A hoist's ram needs a closure at its top that guides and seals the 32 mm rod, with a 31.5 x 3.5 O-ring and a 32 x 40 x 5/9 wiper. Heights are from the top edge of the tank's shell, which is 80 mm outside, 77 mm inside over its top 20 mm and 76 mm below, and must be held down and sealed with a 73 x 2.5 O-ring. The cylinder inside it has an M56 x 1.5 outer thread and ends 2 mm below that edge. At full stroke the piston's 42 mm neck stops against this part 1 mm below the edge, with up to 99 kN. Lugs above come down to 58 mm. The ram stands among dirt and oil; 4,000 are made yearly.

The full-stroke push sets the strength. The 18 mm thread engages the cylinder over some 13.5 mm of full form, so 99 kN shears about π x 55 x 13.5 / 2 = 1,170 mm²: 85 MPa. The neck lands on a ring of 581 mm², at 170 MPa. C45 bar takes both.

It is turned, with the rod's bore and seal grooves in one chucking so that they run true. The rod bore is 23 mm long and holds the O-ring; the wiper sits above in an open groove, so it can be pushed in from outside.

A 76.8 mm skirt enters the shell and carries its O-ring, and an 80 mm flange clamps the shell as the cap is screwed down. Two 5 mm holes in the top take a pin spanner. The cap rises 29 mm above the shell, well short of the lugs.

CAD program (FreeCAD, mm):

```python
"""Top cap. Its z runs up from the skirt's lower end, 19 mm below the shell's top edge.

BASE_TOP, FLOOR, CAP_TOP, CAP_SHOULDER and CAP_LOW are heights from the ram's foot bolt.
"""

import FreeCAD as App
import Part
from FreeCAD import Vector

BASE_TOP = 70
SHELL_D = 80
SHELL_L = 531
CAP_TOP = 630
CAP_STEP_D = 70
CAP_NOSE_D = 57
ROD_D = 32
STROKE = 450
FLOOR = 60
SPIGOT_D = 76.8
CYLINDER_M = 56
CYLINDER_THREAD = 18
PISTON_L = 90
KEY_HOLE_D, KEY_HOLE_R = 5, 24  # for a pin spanner
SHELL_GROOVE = (73.2, 3.4)
ROD_GROOVE = (37.8, 4.5)
SHELL_SEAL_AT = 3.5
ROD_SEAL_AT = 28
WIPER_GROOVE, WIPER_MOUTH, WIPER_AT = (40, 5), 37.5, 41  # an open housing to ISO 6195 A
CAP_SHOULDER = FLOOR + PISTON_L + STROKE
CAP_LOW = CAP_SHOULDER - CYLINDER_THREAD


def turned(profile):
    """A solid of revolution about z, from (diameter, z) corners."""
    points = [Vector(d / 2, 0, z) for d, z in profile]
    face = Part.Face(Part.makePolygon(points + points[:1]))
    return face.revolve(Vector(0, 0, 0), Vector(0, 0, 1), 360)


def groove(d, root, z, width):
    return turned([(root, z), (d, z), (d, z + width), (root, z + width)])


CAP_H, CAP_FLANGE = CAP_TOP - CAP_LOW, BASE_TOP + SHELL_L - CAP_LOW
CAP_SEAL_AT = CAP_FLANGE - SHELL_SEAL_AT - SHELL_GROOVE[1]
CAP_SKIRT = [(SPIGOT_D - 2, 0), (SPIGOT_D, 3), (SPIGOT_D, CAP_FLANGE), (SHELL_D, CAP_FLANGE)]
CAP_CROWN = [(SHELL_D, CAP_H - 22), (SHELL_D - 3, CAP_H - 19), (CAP_STEP_D, CAP_H - 17), (CAP_STEP_D, CAP_H - 10), (CAP_STEP_D - 4, CAP_H - 8),
             (CAP_NOSE_D, CAP_H - 8), (CAP_NOSE_D, CAP_H - 1), (CAP_NOSE_D - 2, CAP_H)]
CAP_BORE = [(WIPER_MOUTH, CAP_H), (WIPER_MOUTH, WIPER_AT), (ROD_D, WIPER_AT), (ROD_D, CYLINDER_THREAD), (CYLINDER_M, CYLINDER_THREAD), (CYLINDER_M, 0)]

cap = turned([*CAP_SKIRT, *CAP_CROWN, *CAP_BORE])
cap = cap.cut(groove(SHELL_D, SHELL_GROOVE[0], CAP_SEAL_AT, SHELL_GROOVE[1]))
for z, (d, width) in ((ROD_SEAL_AT, ROD_GROOVE), (WIPER_AT, WIPER_GROOVE)):
    cap = cap.cut(groove(d, ROD_D - 1, z, width))
for y in (-KEY_HOLE_R, KEY_HOLE_R):
    cap = cap.cut(Part.makeCylinder(KEY_HOLE_D / 2, KEY_HOLE_D, Vector(0, y, CAP_H - KEY_HOLE_D)))

result = cap.removeSplitter()
Part.show(result)
```
